Under two high-pressure valves we need a tray that catches leaking solvent, shows it to a sensor early, and lets the rest drain.

Take the 12 mm drain hole in the 1.5 mm steel base as origin and the base's upper face as zero height. Free room runs from 53 mm left to 52 mm right, from 15 mm in front to 63 mm behind, and up to 16.5 mm, where a valve hangs. In it stand a foot's nut, 8 mm wide and 2 high, and the end of its M4 screw, 4.5 high, both 23 mm right and 13 behind. Drips also fall 10 mm left and 15 behind, and 37 right and 51 behind. The right valve hangs higher; its tube nuts, which can leak too, reach from 4 mm left to 38 right and from 10 in front to 8 behind. The leak sensor is 24 x 12 mm with a hole in its middle that narrows upward from 2.85 to 2.63 mm; the hole belongs 31 mm left and 3 in front. A rubber elbow for an 11 mm spout goes on from below and needs 5 mm under the base. The sensor should be wet before 10 mL have leaked. 1,500 trays a year.

Polypropylene withstands the solvents, and moulding gives floor, spout and sensor peg in one piece with 2 mm walls.

The floor is flat round the sensor, from 47 to 15 mm left, and climbs to the right at 0.16. Both named drips therefore reach the sensor first. The right valve's nuts hang uphill of the drain and over it: with a bare drain, a leak that drips into the 7.6 mm hole, or lands uphill in line with it, never wets the sensor, however much runs out. So a U-shaped rib stands close round the drain, 4 mm high and 1.4 thick, open to the left and reaching 3 mm past the hole's lower lip. Trickles pass on either side; in front, 4.8 mm of floor is left for them. A flat polypropylene lid, cut from 1.5 mm sheet to the rib's outline, is welded on top: it slopes like the floor, so drops that fall on it run off past the lip and on to the sensor. The drain opens on the slope, so its lower lip stands 1.8 mm above the flat floor. About 1.8 x 70 x 40 mm = 5 mL gather before anything spills, and the sensor lies in that pool.

The tray is 102 x 74 mm and 14.5 mm high, 2 mm below the valve. A thin rib carries the raised right end, and the slope passes 1.3 mm above the foot's screw. The spout narrows from 11.5 to 11 mm for the elbow and ends 5 mm under the base. A 3 mm peg, slightly tapered, holds the sensor.

The model, in CadQuery, with the lid welded on:

```python
"""Valve tray, in the cabinet's coordinates: the drain's middle is at x 355, y 75, the base's upper face at z 26.5, and y runs to the rear."""

import cadquery as cq

SHEET = 1.5
BASE_Z = 25
FLOOR_Z = BASE_Z + SHEET
SPOUT_END = BASE_Z - 5
VALVE_PLATE_Y = 138
VALVE_TRAY = dict(xs=(304, 406), ys=(62, VALVE_PLATE_Y - 2), sump=(308, 340), fall=0.16, spouts=[(355, 75)])
TRAY_RIM, TRAY_WALL, MANIFOLD_Z, SENSOR_Y, SENSOR_PEG = 41, 2, (35, 47), 72, 3
HOOD_W, HOOD_H, HOOD_WALL, HOOD_REACH = 11.6, 4, 1.5, 7  # over the drain: width, room under the lid, wall, and reach downhill from the drain's middle


def about(middle, size):
    return middle - size / 2, middle + size / 2


def rod(d, z0, z1, at, tip):
    """A cone along z of the place, that ends in the tip's diameter at z1."""
    return cq.Solid.makeCone(d / 2, tip / 2, abs(z1 - z0), cq.Vector(*at, z0), cq.Vector(0, 0, z1 - z0))


def inset(span, by):
    return span[0] + by, span[1] - by


def slab(z, u, v, depth, radius, shrink):
    """A rounded rectangle drawn along z; its far end is smaller by shrink all round."""
    w, h = u[1] - u[0], v[1] - v[0]
    near = cq.Sketch().rect(w, h).vertices().fillet(radius)
    far = cq.Sketch().rect(w - 2 * shrink, h - 2 * shrink).vertices().fillet(max(radius - shrink, 0.5))
    return (
        cq.Workplane("XY", origin=(sum(u) / 2, sum(v) / 2, z))
        .placeSketch(near, far.moved(cq.Location(cq.Vector(0, 0, depth))))
        .loft(ruled=True)
    )


def leak_body(tray, wall=0):
    """A leak tray, filled; with wall, the room inside it."""
    (left, right), fall = tray["sump"], tray["fall"]
    floor = FLOOR_Z + wall
    depth = TRAY_RIM - floor
    body = slab(TRAY_RIM, inset(tray["xs"], wall), inset(tray["ys"], wall), -depth, 5 - wall, 0.04 * depth)
    for x, run in ((left, -100), (right, 100)):
        below = (
            cq.Workplane("XZ")
            .polyline([(x, floor), (x + run, floor + fall * abs(run)), (x + run, floor - 1)])
            .close()
            .extrude(-200)
        )
        body = body.cut(below)
    return body


def hood_body(tray, wall=0):
    """The drain's hood, filled; with wall, the room inside it, which runs out downhill."""
    (x, y), low, fall = tray["spouts"][0], FLOOR_Z + TRAY_WALL, tray["fall"]
    top = low + fall * (x - tray["sump"][1]) + HOOD_H + HOOD_WALL - wall
    start, end = x - HOOD_REACH - wall, x + HOOD_W
    under_lid = (
        cq.Workplane("XZ")
        .polyline([(start, low - 1), (end, low - 1), (end, top + fall * (end - x)), (start, top + fall * (start - x))])
        .close()
        .extrude(-200)
    )
    return slab(
        low, inset((x - 20, x + HOOD_W / 2), wall), inset(about(y, HOOD_W), wall), TRAY_RIM - low, 5 - wall, -0.2 if wall else 0.2
    ).intersect(under_lid)


def drain_hood(tray):
    """A U-shaped rib round the drain, open downhill, and the flat lid that is welded on it: leaks pass them and reach the sensor first."""
    return hood_body(tray).cut(hood_body(tray, HOOD_WALL))


def leak_room(tray):
    low = FLOOR_Z + TRAY_WALL
    return (
        leak_body(tray, TRAY_WALL)
        .union(rod(7.2, SPOUT_END, MANIFOLD_Z[0], tray["spouts"][0], tip=7.7))
        .cut(drain_hood(tray))
        .cut(rod(SENSOR_PEG, low, low + 5, (sum(tray["sump"]) / 2, SENSOR_Y), tip=SENSOR_PEG - 0.2))
    )


tray = VALVE_TRAY

part = leak_body(tray)
for x in inset(tray["xs"], 8):  # a rib to stand on, only where the floor is raised: here at the right end
    if not tray["sump"][0] < x < tray["sump"][1]:
        ys = inset(tray["ys"], 6)
        rib = (
            cq.Workplane("XY", origin=(x, sum(ys) / 2, FLOOR_Z))
            .rect(1.4, ys[1] - ys[0])
            .workplane(offset=12)
            .rect(1.4 + 2 * 0.15, ys[1] - ys[0] + 2 * 0.15)
            .loft(ruled=True)
        )
        part = part.union(rib)
part = part.union(rod(11.5, MANIFOLD_Z[0], SPOUT_END, tray["spouts"][0], tip=11))

result = part.cut(leak_room(tray))
```
